When a servo motor is set up, the fitter turns the resolver's stator to its electrical zero and then locks it. Design the piece that locks it.

The stator's body is 52 mm in diameter. Its flange is 57 mm across and stands 0.5 mm proud of the aluminium hub round it. The hub has three M3 threads on a 67 mm circle, the first at 30°, for screws tightened to 0.5 N·m. The body continues through the piece, and its wiring socket stays inside the body's diameter.

The pressure must fall on the flange alone, or the stator can slip. Any angle must be lockable, and tightening must not turn the stator. Stay within 45 mm of the axis. It is dry inside the cover. One goes into each motor, 5,000 a year.

A full ring can lock the stator at any angle, and one flat piece is easier to fit than three separate claws. It is stamped from S355 in a compound die, tumbled and zinc plated.

The bore is 52.4 mm, so the resolver's body centres the ring and 2.3 mm of it lies on the flange all round. The outside is 80 mm, which leaves 4.8 mm beyond the 3.4 mm screw holes. With no bends or steps, it fits either way up.

At 0.5 N·m each screw pulls with about 0.5/(0.2 × 0.003) = 830 N. The screws stand 5 mm outside the flange's rim, so they dish the ring. At 2.5 mm thickness the dishing is estimated at 0.25 mm, half the gap to the hub. The ring should therefore still bear on the flange alone; a feeler gauge on the first sets will show it.

CAD program (OpenSCAD, mm):

```openscad
// Resolver clamp. A flat ring, centred by the resolver's body; it fits either way up.

$fn = 96;

eps = 0.01;

clearance_3 = 3.4;

resolver_d = 52;

clamp_d = 80;
clamp_bore = resolver_d + 0.4;
clamp_t = 2.5;
clamp_circle = 67;

clamp_screws = 3;
clamp_start = 30;


module clamp_holes() {
    for (k = [0 : clamp_screws - 1])
        rotate([0, 0, clamp_start + 360 * k / clamp_screws])
            translate([clamp_circle / 2, 0, -eps])
                cylinder(d = clearance_3, h = clamp_t + 2 * eps);
}


module clamp() {
    difference() {
        cylinder(d = clamp_d, h = clamp_t);
        translate([0, 0, -eps])
            cylinder(d = clamp_bore, h = clamp_t + 2 * eps);
        clamp_holes();
    }
}

clamp();
```
